- Coloured trim round a dummy camera lens on the nose of a toy quadcopter. It should draw the eye to the lens.
- Datum: the lens's axis, on the floor of the nose's recess.
- Recess: an upright oval, 10.2 × 16.0 mm and 1.6 mm deep, with its centre 1.5 mm below the datum.
- Wall behind the recess: 0.8 mm PP, with a 7.0 mm hole on the datum and two 1.66 mm holes 6.65 mm below it, 1.5 mm to each side. There is free room behind.
- The floor leans back 9°, but the recess's sides and the holes run level. The sizes and places above hold at the floor; square to it, the recess shifts 0.25 mm down by its mouth, and the holes 0.13 mm up by the back of the wall.
- Lens: its edge is a cone, 6.94 mm across at the floor and 8.14 mm at 1.1 mm in front of it. The bezel must carry it.
- Must stay on in falls from 1.5 m.
- 200,000 a year.

ABS takes a clean colour and can be upset with a hot punch, which suits a trim that has to hold in PP, a plastic that glue hardly grips. It is injection moulded as an oval of 9.9 × 15.6 mm, 1.6 mm thick, so it ends flush with the nose.

Two 1.4 mm pegs pass through the wall's holes. They are moulded plain and long, then formed into heads of 2.5 mm behind the wall, too wide for the 1.66 mm holes. Both sit below the lens, where there is room beside its hole.

The front is dished from a 0.35 mm rim down to the lens, so that the lens looks deep-set. The lens's seat is a cone from 7.0 to 8.2 mm, which leaves 0.03 mm all round for glue and centres the lens.

The part in CadQuery (millimetres):

```python
"""Bezel. An oval that is dished toward the lens. Its back lies on z = 0. The origin is the oval's centre, 1.65 mm below the lens's axis, and +y points up. As moulded, its pegs are plain and longer."""

import cadquery as cq

THIN_WALL = 0.8
BEZEL_W = 9.9
BEZEL_H = 15.6
BEZEL_T = 1.6
LENS_UP = 1.65
LENS_D = 8.2
LENS_Z = 1.1
LENS_BACK_D = 7.0
BEZEL_PEGS, PEG_D, STAKE_D, STAKE_H = [(-1.5, -4.9), (1.5, -4.9)], 1.4, 2.5, 0.5  # their ends are heat-staked behind the nose

staked = True

r, back, plain = PEG_D / 2, -THIN_WALL - 0.02, STAKE_H * (STAKE_D / PEG_D) ** 2

dish = (
    cq.Workplane("XY", origin=(0, LENS_UP, LENS_Z))
    .circle(LENS_D / 2)
    .workplane(offset=BEZEL_T - LENS_Z)
    .center(0, -LENS_UP)
    .ellipse(BEZEL_W / 2 - 0.35, BEZEL_H / 2 - 0.35)
    .loft()
)
lens_seat = cq.Solid.makeCone(LENS_BACK_D / 2, LENS_D / 2, LENS_Z, cq.Vector(0, LENS_UP, 0))

bezel = (
    cq.Workplane("XY")
    .ellipse(BEZEL_W / 2, BEZEL_H / 2)
    .extrude(BEZEL_T)
    .cut(dish)
    .cut(cq.Workplane(obj=lens_seat))
)

head = [(r, back), (STAKE_D / 2, back), (STAKE_D / 2, back - STAKE_H), (0, back - STAKE_H)]
tip = [(r, back - plain + 0.2), (r - 0.2, back - plain - 0.1), (0, back - plain - 0.1)]
peg = (
    cq.Workplane("XZ")
    .polyline([(0, 0), (r, 0), *(head if staked else tip)])
    .close()
    .revolve(360, (0, 0), (0, 1))
)
for x, y in BEZEL_PEGS:
    bezel = bezel.union(peg.translate((x, y, 0)))

result = bezel
```
